- Springs close a plate gripper's two fingers. A quarter turn of this part opens them, by pushing two stainless rods apart.
- Datum: the gearmotor's mounting face. The 3 mm shaft ends 10 mm out and has a flat 1 mm from its axis. The motor gives 250 N mm.
- The rods face each other across the shaft, their axes 12 mm out. Their flat ends are 7.4 mm across.
- On the narrowest plate the rod ends stand 7.2 mm apart, and the part must not touch them. To clear the widest plate it must hold them at least 12.2 mm apart.
- A 2 mm stop pin, 8 mm high, stands 3.6 mm from the shaft's axis both along the rods and square to them. It must stop the part at both ends of the quarter turn.
- The motor's screw heads, 4.5 mm off the axis, reach 4.3 mm out.
- Square to the rods there is 6.5 mm of room each way from the axis.
- Each spring pushes with 8 to 12 N. Yearly need: 250.

The stop pin sets the width. Its near side lies 3.6 - 1 = 2.6 mm from the axis, so a cam 5.2 mm wide with flat sides meets it at both ends of a quarter turn. At that width each rod stands 1 mm clear on the narrowest plate, and the full spring force reaches the plate.

Round noses make the cam 12.6 mm long. That opens the rods far enough and leaves 0.2 mm to the room's limit.

It starts 4.6 mm out, 0.3 mm above the screw heads, and ends at 15 mm, so it covers most of the rods' faces. The M2 set screw's hole goes in through one nose at 6.6 mm, below the rods, so they never run over its mouth.

The springs resist with at most about 2 x 9.4 x 3.4 = 64 N mm, a quarter of the motor's torque. I mill it from brass, which rubs on stainless steel without seizing.

The part in FreeCAD (millimetres):

```python
"""Jaw cam."""

import FreeCAD as App
import Part
from FreeCAD import Vector

JAW_STROKE = 3.7
JAW_CAM_R = 2.6
Y, Z = Vector(0, 1, 0), Vector(0, 0, 1)


def slot(stroke, r, z):
    """Face of a slot along Y, with its end centres at -stroke and +stroke."""
    a, b = Vector(r, -stroke, z), Vector(r, stroke, z)
    c, d = Vector(-r, stroke, z), Vector(-r, -stroke, z)
    edges = [
        Part.LineSegment(a, b).toShape(),
        Part.Arc(b, Vector(0, stroke + r, z), c).toShape(),
        Part.LineSegment(c, d).toShape(),
        Part.Arc(d, Vector(0, -stroke - r, z), a).toShape(),
    ]
    return Part.Face(Part.Wire(edges))


def rod(d, point, way, length):
    return Part.makeCylinder(d / 2, length, Vector(*point), way)


cam = slot(JAW_STROKE, JAW_CAM_R, 4.6).extrude(Z * (15 - 4.6))
cam = cam.cut(rod(3, (0, 0, 4.6), Z, 11))
cam = cam.cut(rod(2, (0, 0, 6.6), Y, 7))

result = cam
Part.show(result)
```
